A tray must sit on a linear slide, accurately placed and removable. This piece joins the two. The datum is the middle of the slide's top, with x forward and y along the track.

- The tray's underside is 10 mm up.
- Slide: dowels of 4 mm at x = ±26, y = 0; M5 threads at x = ±34, y = ±25.
- Tray: 4 mm dowel holes at x = -42 and M5 threads at x = -19, both at y = ±25. Screws from the tray's top pass through to the slide's rear threads.
- A bar in front of the tray is held by M4 screws from below at x = 14.5, y = ±25.
- A circuit board needs M3 threads at x = 36, y = ±9.
- A 4 mm air tube crosses along y at x = -8, under the tray.
- A fixed sheet's edge stands at x = 46, between 3.5 and 5 mm up.
- Taping presses with 50 N at x = -94. A hand may press with 150 N at x = 84, on a cover that the bar carries.

Accuracy here is the distance between two pairs of dowels, so I make one flat 6061 plate and ream all four dowel holes in one set-up. The tray's dowels are pressed into the plate and the slide's slip into it, so tray and plate lift off together.

The plate is 10 mm thick and runs from x = -47 to 42, which leaves 4 mm to the fixed sheet, and it is 76 mm long. The taping push tips it about its rear edge with 50 x 47 = 2.4 N·m. The front screws, 81 mm away, feel only 29 N. The hand tips it about its front edge with 150 x 42 = 6.3 N·m, or 83 N on the rear screws, 76 mm away.

Screws come from both faces, so every head that would meet a neighbour is sunk 5.5 mm: the front pair from above, and those for tray and bar from below. The rear pair only passes through. A groove 6 mm wide and 5 mm deep takes the air tube across the top. The circuit board's M3 threads go right through.

The model, in FreeCAD:

```python
"""Tray adapter."""

import FreeCAD as App
import Part
from FreeCAD import Vector

CLEAR = {2.5: 2.9, 3: 3.4, 4: 4.5, 5: 5.5, 6: 6.6}
COUNTERBORE = {2.5: 5, 3: 6.5, 4: 8, 5: 10}
PRESS, SLIP = -0.02, 0.02  # reamed holes against a dowel's size
LEAD_IN = 0.3
CORNER_R = 3
SLIDE_DOWELS = [(-26, 0), (26, 0)]
DOWEL = 4
ADAPTER_BACK, ADAPTER_FRONT, ADAPTER_L, ADAPTER_T, ADAPTER_SINK = -47, 42, 76, 10, 5.5
TUBE_X, TUBE_GROOVE_W, TUBE_GROOVE_DEPTH = -8, 6, 5
FIX_YS = (-25, 25)
TRAY_SCREWS = [(-34, y) for y in FIX_YS]
TRAY_DOWELS = [(-42, y) for y in FIX_YS]
UNDER_SCREWS = [(-19, y) for y in FIX_YS]
FRONT_SCREWS = [(34, y) for y in FIX_YS]
COVER_SCREW_X = 14.5
PCB_X = 48.5
PCB_HOLES = [(-12.5, -9), (-12.5, 9)]
# drilling directions
ABOVE = Vector(0, 0, -1)
BELOW = Vector(0, 0, 1)


def at(x, y, z, side=ABOVE):
    return Vector(x, y, z), side


def level(points, z, side=ABOVE):
    return [at(x, y, z, side) for x, y in points]


def drilled(place, d, depth):
    point, side = place
    return [Part.makeCylinder(d / 2, depth, point, side)]


def counterbored(place, size, sink, depth):
    return drilled(place, CLEAR[size], depth) + drilled(place, COUNTERBORE[size], sink)


def countersunk(place, d, mouth, depth):
    point, side = place
    cone = Part.makeCone(mouth / 2, d / 2, (mouth - d) / 2, point, side)
    return drilled(place, d, depth) + [cone]


def reamed(place, d, depth):
    return countersunk(place, d, d + 2 * LEAD_IN, depth)


adapter = Part.makeBox(
    ADAPTER_FRONT - ADAPTER_BACK, ADAPTER_L, ADAPTER_T, Vector(ADAPTER_BACK, -ADAPTER_L / 2, 0)
)
corners = [e for e in adapter.Edges if e.BoundBox.ZLength > ADAPTER_T / 2 and
           e.BoundBox.XLength < 0.01 and e.BoundBox.YLength < 0.01]
adapter = adapter.makeFillet(CORNER_R, corners)

adapter = adapter.cut(Part.makeBox(
    TUBE_GROOVE_W, ADAPTER_L, TUBE_GROOVE_DEPTH,
    Vector(TUBE_X - TUBE_GROOVE_W / 2, -ADAPTER_L / 2, ADAPTER_T - TUBE_GROOVE_DEPTH),
))

holes = []
for place in level(TRAY_SCREWS, ADAPTER_T):
    holes += drilled(place, CLEAR[5], ADAPTER_T)
for place in level(FRONT_SCREWS, ADAPTER_T) + level(UNDER_SCREWS, 0, BELOW):
    holes += counterbored(place, 5, ADAPTER_SINK, ADAPTER_T)
for place in [at(COVER_SCREW_X, y, 0, BELOW) for y in FIX_YS]:
    holes += counterbored(place, 4, ADAPTER_SINK, ADAPTER_T)
for place in level(TRAY_DOWELS, ADAPTER_T):
    holes += reamed(place, DOWEL + PRESS, ADAPTER_T)
for place in level(SLIDE_DOWELS, 0, BELOW):
    holes += reamed(place, DOWEL + SLIP, ADAPTER_T)
for place in [at(PCB_X + x, y, ADAPTER_T) for x, y in PCB_HOLES]:
    holes += drilled(place, 3, ADAPTER_T)

for hole in holes:
    adapter = adapter.cut(hole)

result = adapter.removeSplitter()
Part.show(result)
```
